We need a stand-off that holds a stepper motor above a vertical ball screw, in line with it. Heights are from the top plate's upper face.

- Top plate: a 32 mm bore on the screw's axis; M5 screws come up on a 47.14 mm square and stand 10.5 mm out of the face.
- The screw's 10 mm end stops at 32.5 mm.
- Motor: NEMA 23, shaft pointing down and 21 mm long, pilot 38.1 x 1.6 mm, M4 screws on a 47.14 mm square. Its body is 56.4 mm square and weighs 0.7 kg.
- Coupling: 25 mm across, from 19 to 49 mm. Its clamp screws, at 23 and 45 mm, are tightened from the rear.
- With the motor off, a 28 mm socket spanner must pass down to a lock nut in the top plate.
- The top plate's M8 screw heads begin 31.5 mm behind the axis.

It reacts 1.2 N m. Make 300 a year, for a workshop with chips.

The two shafts set the height: 32.5 mm of screw, a gap of 2.5 and 21 mm of motor shaft make 56 mm. A block 57 mm square just covers the motor's face and stays clear of the screw heads behind it.

It is sawn from 6061-T6 bar and milled from three sides: motor end, spigot end and window. A spigot of 31.96 x 2 mm centres it in the top plate, and a recess of 38.15 x 2.5 mm centres the motor.

The bore is 34 mm round the coupling and narrows to 29 mm at the foot, which still passes the 28 mm spanner. A rear window, 26 mm wide and from 17 to 51 mm high, opens onto both coupling screws. M4 threads, 9 mm deep, take the motor; M5 threads, 13 mm deep, take the screws from below.

An open window lets chips in, and a finger reaches the turning coupling 16 mm inside the rear face. So the rear face has two M3 threads, 6 mm deep, 36 mm apart and 34 mm high, for a sheet cover of 46 x 40 mm that is on whenever the motor runs. The cover is a separate piece, which I ask of the stage's designer: 1 mm steel with two 3.4 mm holes, held by two M3 x 6 screws.

The model, in build123d:

```python
"""Motor bracket."""

from build123d import *

def grid(dx, dy, x=0, y=0):
    """The four corners of a rectangle dx by dy about (x, y)."""
    return [(x + i * dx / 2, y + j * dy / 2) for i, j in ((-1, -1), (1, -1), (1, 1), (-1, 1))]


EDGE = 0.5  # chamfer round both faces of a plate, and lead-in of a bore
CORNER = 1  # radius of a plate's corners
LEAD_IN = 0.3  # lead-in of a reamed hole, unless another is given
PITCH = {3: 0.5, 4: 0.7, 5: 0.8, 6: 1, 8: 1.25}  # ISO coarse threads
RUN_OUT = 3  # pitches of core hole under a blind thread
PASSAGE = 32  # bore through the top plate, for the lock nut and its socket spanner of 28
MOTOR_HOLES = grid(47.14, 47.14)
BRACKET_W, BRACKET_H, BRACKET_R = 57, 56, 3
BRACKET_BORE = 34
PILOT_BORE, PILOT_DEPTH = 38.15, 2.5  # NEMA 23 pilot
SPIGOT_D, SPIGOT_H = PASSAGE - 0.04, 2  # in the top plate's bore, which is cut in one set-up with the seat of the screw's bearing
THROAT_D, THROAT_H = 29, 3  # lets the lock nut's socket spanner through
WINDOW_W, WINDOW_H, WINDOW_R, WINDOW_Z = 26, 34, 6.5, 34  # for the coupling's screws
BRACKET_THREAD, MOTOR_THREAD = 13, 9
COVER_HOLES, COVER_THREAD = [(-18, 0), (18, 0)], 6  # M3, beside the window's middle, for the cover that keeps chips and fingers out
HIGH = (Align.CENTER, Align.CENTER, Align.MAX)


def plate(length, width, thickness, y=0, z=0, corner=CORNER):
    with BuildPart() as blank:
        with BuildSketch(Plane.XY.offset(z)):
            with Locations((0, y)):
                RectangleRounded(length, width, corner)
        extrude(amount=thickness)
        levels = blank.edges().group_by(Axis.Z)
        chamfer(levels[0] + levels[-1], EDGE)
    return blank.part


def on(face, spots):
    return Locations(*[face.location * Pos(x, y) for x, y in spots])


def upper(z):
    return Plane.XY.offset(z)


def lower(z):
    """The underside at height z. Its y runs against the piece's."""
    return Plane((0, 0, z), x_dir=(1, 0, 0), z_dir=(0, 0, -1))


def tapped(face, spots, size, depth=None):
    with on(face, spots):
        Hole(size / 2, depth)
        if depth:
            Hole((size - PITCH[size]) / 2, depth + RUN_OUT * PITCH[size])


def reamed(face, spots, d, depth=None, lead=LEAD_IN):
    with on(face, spots):
        Hole(d / 2, depth)
        Cone(d / 2, d / 2 + lead, lead, align=HIGH, mode=Mode.SUBTRACT)


with BuildPart() as bracket:
    add(plate(BRACKET_W, BRACKET_W, BRACKET_H, corner=BRACKET_R))
    Cylinder(SPIGOT_D / 2, SPIGOT_H, align=HIGH)
    chamfer(bracket.edges().group_by(Axis.Z)[0], EDGE)
    with Locations((0, 0, BRACKET_H)):
        CounterBoreHole(THROAT_D / 2, BRACKET_BORE / 2, BRACKET_H - THROAT_H)
    reamed(upper(BRACKET_H), [(0, 0)], PILOT_BORE, PILOT_DEPTH, EDGE)
    with BuildSketch(Plane.XZ):
        with Locations((0, WINDOW_Z)):
            RectangleRounded(WINDOW_W, WINDOW_H, WINDOW_R)
    extrude(amount=BRACKET_W / 2, mode=Mode.SUBTRACT)
    tapped(upper(BRACKET_H), MOTOR_HOLES, 4, MOTOR_THREAD)
    tapped(lower(0), MOTOR_HOLES, 5, BRACKET_THREAD)
    rear = Plane((0, -BRACKET_W / 2, WINDOW_Z), x_dir=(1, 0, 0), z_dir=(0, -1, 0))
    tapped(rear, COVER_HOLES, 3, COVER_THREAD)

result = bracket.part
```
